Each of two toothed belts in a robot's wrist has fixed pulley centres, so it needs an idler that can be set once and locked. The part to design carries that idler.

- Datum: the flat aluminium floor on which it stands. At the fixing point it has an M4 thread, at least 6.5 mm deep.
- The idler is a 12 × 32 × 10 mm ball bearing, whose outer ring presses on the belt's back. The middle of the belt runs 14 mm above the floor.
- The idler stands midway between the pulleys. The belt runs to and from it at 13.4° to the line of pulley centres in one place, and at 15.9° in the other.
- Setting must take up at least 1.5 mm of belt length.
- The belt pushes sideways with up to 100 N.
- In one of the two places the floor lies in a round recess, 22 mm wide and 6 mm deep, centred on the fixing point. The cover is 24 mm above the floor.
- 200 a year; adjusted from above, with the cover off.

Adjustment and support can be one piece if the post is eccentric. Its screw hole stands 2 mm off centre, so turning the post moves the bearing sideways. Half a turn moves it 4 mm, which takes up 2 × 4 × sin 13.4° = 1.9 mm of the flatter belt, and 2.2 mm of the other.

The post is turned from C45: a foot 17 mm in diameter and 9 mm high, then a 10 mm journal. That puts the bearing's middle at 14 mm. Turning about its hole, the foot sweeps 21 mm, which fits the 22 mm recess. The journal is 11.97 mm, so the bearing slides on and is bonded.

One M4 screw through the 4.5 mm hole locks it. At about 4 kN, with 6.2 mm to the nearer edge of the foot's face, inside its 0.3 mm chamfer, it resists 25 N m of tipping; the belt makes 1.4 N m. A 2 mm hole in the top takes a pin for turning the post while the screw is slack.

The part in build123d (millimetres):

```python
"""Idler post."""

import math
from collections import namedtuple
from functools import cache
from build123d import *

J2_OUT, J2_UP = 150, 565
ARM_L = 1150
ELBOW_OFFSET = 190
FOREARM_L = 1800
LEAN = -71
RISE = 15
BOND = 0.03
LEAD = 0.5
Bevel = namedtuple("Bevel", "module teeth back")  # mitre gears, from which the idlers' places are reckoned; back: mounting distance
J5_BEVEL, J6_BEVEL = Bevel(1.5, 28, 45), Bevel(1.5, 20, 28)
Belt = namedtuple("Belt", "length centres idler")  # idler: how far the back idler, midway along, stands beside the line of centres
IDLER_POST_D, IDLER_POST_L, IDLER_THROW = 17, 19, 2  # half a turn of the eccentric post takes up 1.9 of belt
SHIM_T = 1
J5_APEX = -190
J6_APEX = -140
J5_BELT, J6_BELT = Belt(505, -J5_APEX, 14.7), Belt(405, -J6_APEX, 17.8)
CARTRIDGE_SEAT = 18
WAY = {"X": Vector(1, 0, 0), "Y": Vector(0, 1, 0), "Z": Vector(0, 0, 1)}


def spot(axis, t, at=(0, 0)):
    """The point at t along an axis; at holds the other two coordinates, in the order x, y, z."""
    return Vector(*at[:"XYZ".index(axis)], t, *at["XYZ".index(axis):])


def across(axis, t):
    return Plane(spot(axis, t), WAY["Y" if axis == "X" else "X"], -WAY[axis] if axis == "Y" else WAY[axis])


def facing(way, t, at=(0, 0)):
    """A place at t on an axis whose own z points along way, such as "-Y"."""
    return Plane(spot(way[1], t, at), WAY["Y" if way[1] == "X" else "X"], WAY[way[1]] * (1 if way[0] == "+" else -1)).location


def outline(corners, r=0):
    """A face through corners (u, v) or (u, v, radius); r rounds those that name no radius."""
    bends = []
    for before, corner, after in zip(corners[-1:] + corners, corners, corners[1:] + corners[:1]):
        p, radius = Vector(*corner[:2]), corner[2] if len(corner) > 2 else r
        a, b = (Vector(*before[:2]) - p).normalized(), (Vector(*after[:2]) - p).normalized()
        half = math.acos(a.dot(b)) / 2
        bends.append([p + a * radius / math.tan(half), p + (a + b).normalized() * (radius / math.sin(half) - radius), p + b * radius / math.tan(half)] if radius else [p])
    edges = []
    for bend, following in zip(bends, bends[1:] + bends[:1]):
        if len(bend) == 3:
            edges.append(Edge.make_three_point_arc(*bend))
        if (bend[-1] - following[0]).length > 1e-6:
            edges.append(Edge.make_line(bend[-1], following[0]))
    face = Face(Wire(edges))
    return face if face.normal_at().Z > 0 else -face


def broken(profile, edge):
    """A closed profile of (diameter, station) with a chamfer on each square outer corner."""
    turn = sum(a[0] * b[1] - a[1] * b[0] for a, b in zip(profile, profile[1:] + profile[:1]))
    points = []
    for before, corner, after in zip(profile[-1:] + profile, profile, profile[1:] + profile[:1]):
        p, a, b = (Vector(d / 2, t) for d, t in (corner, before, after))
        a, b = a - p, b - p
        square = abs(a.dot(b)) < 1e-6 and b.cross(a).Z * turn > 0 and corner[0] > 0 and min(a.length, b.length) > 2.2 * edge
        points += [p + a.normalized() * edge, p + b.normalized() * edge] if edge and square else [p]
    return [(round(2 * p.X, 4), round(p.Y, 4)) for p in points]


def steps(outside, inside=(), edge=LEAD):
    """The profile of a turned piece. Outside and inside run station, diameter, station, diameter ... station."""
    chain = lambda row: [(d, t) for k, d in enumerate(row[1::2]) for t in row[2 * k:2 * k + 3:2]]
    return broken(chain(outside) + chain(inside or (outside[0], 0, outside[-1]))[::-1], edge)


def turned(profile, axis="Z", at=(0, 0)):
    """A closed profile of (diameter, station), revolved about an axis."""
    with BuildPart() as feature:
        with BuildSketch(Plane(spot(axis, 0, at), across(axis, 0).x_dir, across(axis, 0).x_dir.cross(WAY[axis]))):
            add(outline([(d / 2, t) for d, t in profile]))
        revolve(axis=Axis(spot(axis, 0, at), WAY[axis]))
    return feature.part


def cut(*tools):
    add(list(tools), mode=Mode.SUBTRACT)


PITCH = {3: 0.5, 4: 0.7, 5: 0.8, 6: 1, 8: 1.25, 10: 1.5, 12: 1.75, 16: 2}
CLEARANCE = {3: 3.4, 4: 4.5, 5: 5.5, 6: 6.6, 8: 9, 10: 11, 12: 13.5, 16: 17.5}
COUNTERBORE = {3: 6.5, 4: 8, 5: 10, 6: 11, 8: 15, 10: 18, 12: 20, 16: 26}
DRILL_POINT = 0.3  # height of a 118 degree point, in diameters
Cut = namedtuple("Cut", "place d depth kind pitch", defaults=[0])


def holes(places, d, depth, kind="through", pitch=0):
    return [Cut(place, d, depth, kind, pitch or (PITCH[d] if "tap" in kind else 0)) for place in places]


def pilot_of(hole):
    """Diameter and depth of the drill that goes before a tap or reamer."""
    if hole.kind == "ream":
        return round(hole.d - 0.2, 1) if hole.d < 14 else round(hole.d) - 0.5, hole.depth + 0.5
    return round(hole.d - hole.pitch + 0.01, 1) if hole.d < 14 else round(2 * (hole.d - hole.pitch)) / 2, hole.depth + 2 * hole.pitch


@cache
def cutter(hole):
    d, depth = hole.d, hole.depth
    rows = [(d, 0), (d, -depth), (0, -depth)]
    if hole.kind in ("tap", "ream"):
        drill, deep = pilot_of(hole)
        rows[2:] = [(drill, -depth), (drill, -deep), (0, -deep - DRILL_POINT * drill)]
    elif hole.kind == "drill":
        rows[2] = (0, -depth - DRILL_POINT * d)
    elif hole.kind == "sink":
        rows[1:] = [(0, -d / 2)]
    elif hole.kind == "seat":
        rows[:1] = [(d + 2 * LEAD, 0), (d, -LEAD)]
    return turned([(0, 0), *rows])


def machine(cuts):
    for kinds in (("seat", "counterbore", "sink"), ("through", "tap", "tap through", "ream", "drill")):
        tools = [hole.place * cutter(hole._replace(place=None)) for hole in cuts if hole.kind in kinds]
        if tools:
            cut(*tools)


def within(place, cuts):
    """The same holes, in the coordinates of a piece that stands at place."""
    return [hole._replace(place=place.inverse() * hole.place) for hole in cuts]


class Screws:
    """Like screws that go into one copy. Each place lies under a head, in the coordinates of frame; grip is what they clamp."""

    sets, washers = [], ()
    NAMES = {"ISO4762": "Cap screw", "ISO7380": "Button screw", "ISO10642": "Countersunk screw", "ISO4026": "Set screw"}

    def __init__(self, size, into, frame, places, grip, kind="ISO4762"):
        self.size, self.into, self.frame, self.places, self.grip, self.kind = size, into, frame, places, grip, kind
        self.d, self.length = map(int, size[1:].split("x"))
        self.name = f"{self.NAMES[kind]} {size}"
        before = sum(len(other.places) for other in self.sets if other.name == self.name)
        self.copies = [f"{self.name}-{before + k + 1}" for k in range(len(places))]
        self.sets.append(self)

    def clear(self, sunk=0):
        """Holes in what is clamped; sunk is the depth of a counterbore."""
        cuts = holes(self.places, CLEARANCE[self.d], self.grip)
        if self.kind == "ISO10642":
            cuts += holes(self.places, 2.24 * self.d + 0.04, 0, "sink")
        if sunk:
            cuts += holes([place * Pos(0, 0, sunk) for place in self.places], COUNTERBORE[self.d], sunk, "counterbore")
        return cuts

    def tapped(self, through=0):
        mouths = [place * Pos(0, 0, -self.grip) for place in self.places]
        if through:
            return holes(mouths, self.d, through, "tap through")
        return holes(mouths, self.d, math.ceil(self.length - self.grip + 1.5 * PITCH[self.d]), "tap")


BEARING_SIZES = {"6700": (10, 15, 4), "6800": (10, 19, 5), "6801": (12, 21, 5), "6901": (12, 24, 6), "6201": (12, 32, 10), "6004": (20, 42, 12), "6805": (25, 37, 7), "6807": (35, 47, 7),
                 "6810": (50, 65, 7), "6714": (70, 85, 7), "RB4010": (40, 65, 10), "32918": (90, 125, 23)}  # bore, outside, width
BASE = TURRET = Location()
SHOULDER = TURRET * Pos(J2_OUT, 0, J2_UP)
ARM = SHOULDER * Rot(0, LEAN, 0)
ELBOW = ARM * Pos(0, 0, ARM_L) * Rot(0, -LEAN - RISE, 0)
ROLL = ELBOW * Pos(0, 0, ELBOW_OFFSET)
WRIST = ROLL * Pos(FOREARM_L, 0, 0)
CARTRIDGES_AT = [facing("+Y", J5_BEVEL.back + SHIM_T, (J5_APEX, 0)), facing("-Y", -J6_BEVEL.back - SHIM_T, (J6_APEX, 0)), facing("-Y", -J6_BEVEL.back - SHIM_T)]
IDLERS_AT = [at * Pos(belt.centres / 2, belt.idler, CARTRIDGE_SEAT) for at, belt in zip(CARTRIDGES_AT, (J5_BELT, J6_BELT))]
IDLER_SCREWS = [Screws("M4x25", "Wrist housing-1", WRIST, [at * Pos(IDLER_THROW, 0, IDLER_POST_L)], IDLER_POST_L, "ISO7380") for at in IDLERS_AT]
IDLER_POST = steps((0, IDLER_POST_D, IDLER_POST_L - BEARING_SIZES["6201"][2], BEARING_SIZES["6201"][0] - BOND, IDLER_POST_L), edge=0.3)  # the bearing is bonded on
IDLER_POST_HOLES = within(IDLERS_AT[0], IDLER_SCREWS[0].clear()) + holes([Pos(-3.6, 0, IDLER_POST_L)], 2, 6, "drill")  # the second hole takes the pin that turns it
profile = IDLER_POST
axis = "Z"
cuts = IDLER_POST_HOLES

with BuildPart() as piece:
    add(turned(profile, axis))
    machine(cuts)

result = piece.part
```
